- Job: two of these, one on each side, hang a hoist under a personnel carrier's floor.
- Span: between two sills, inner faces 432 mm apart. The 6 mm aluminium floor lies on top and is welded to the piece.
- Hoist: a steel side plate meets each piece through a 3 mm pad, 16 to 68 mm below the floor. Three M12 bolts, 42 mm below the floor, sit 35, 105 and 175 mm from mid-span, toward the rear.
- The plates face opposite ways.
- Working load: up to 4 kN upward through the bolts of one piece. On the gearbox's side the plate also passes on the drum's torque, up to 720 N m, which lifts at the bolt nearest mid-span and pulls down at the farthest.
- Rare load: 14.6 kN upward from the floor, over 136 mm about mid-span, if the safety rope catches.
- Outdoors. 12 a year.

The piece needs a flat top for the floor and an upright face for the bolts, which is an angle section. I saw it from 70 x 70 x 8 mm 6061-T6 angle to 432 mm and weld it between the sills and to the floor, as the floor's weld carries the pull of a catch. The 70 mm leg just covers the pad, whose lower edge is at 68.

If one bearer took the whole catch alone, the moment would be 14,600 x 91 = 1.33 million N mm. At a bolt hole that gives about 160 MPa toward the leg's free edge. No weld softens the metal there, and it yields at about 240. In work, I take the 4 kN at the middle bolt and the torque as 5.1 kN up and down at the outer two. Together they give 0.68 million N mm at the hole nearest mid-span, or about 80 MPa.

I drill six 13.5 mm holes, three each side of the middle, though each bearer uses three. Turned end for end, one piece then serves both sides of the hoist.

CAD program (CadQuery, mm):

```python
"""Hoist bearer, drawn upside down: the floor's side is z = 0, and x runs from one end, so mid-span is at length / 2."""

import cadquery as cq

CLEAR = {3: 3.2, 5: 5.5, 6: 6.6, 8: 9, 10: 11, 12: 13.5, 16: 17.5, 20: 20.5, 24: 24.5}
LIGHT = 38
SILL_Y = 235
HOIST_ANGLE = (70, 8)
CHEEK_BOLT_YS = (35, 105, 175)
CHEEK_BOLT_Z = -42
BOTH = (-1, 1)


def angle_bar(leg, wall, length):
    """Equal angle along X from 0, its legs along Y and Z."""
    return (
        cq.Workplane("YZ")
        .polyline([(0, 0), (leg, 0), (leg, wall), (wall, wall), (wall, leg), (0, leg)])
        .close()
        .extrude(length)
    )


leg, wall = HOIST_ANGLE
length = 2 * SILL_Y - LIGHT

holes = (
    cq.Workplane("XZ", origin=(length / 2, 0, -CHEEK_BOLT_Z))
    .pushPoints([(s * y, 0) for y in CHEEK_BOLT_YS for s in BOTH])
    .circle(CLEAR[12] / 2)
    .extrude(-wall)
)

result = angle_bar(leg, wall, length).cut(holes)
```
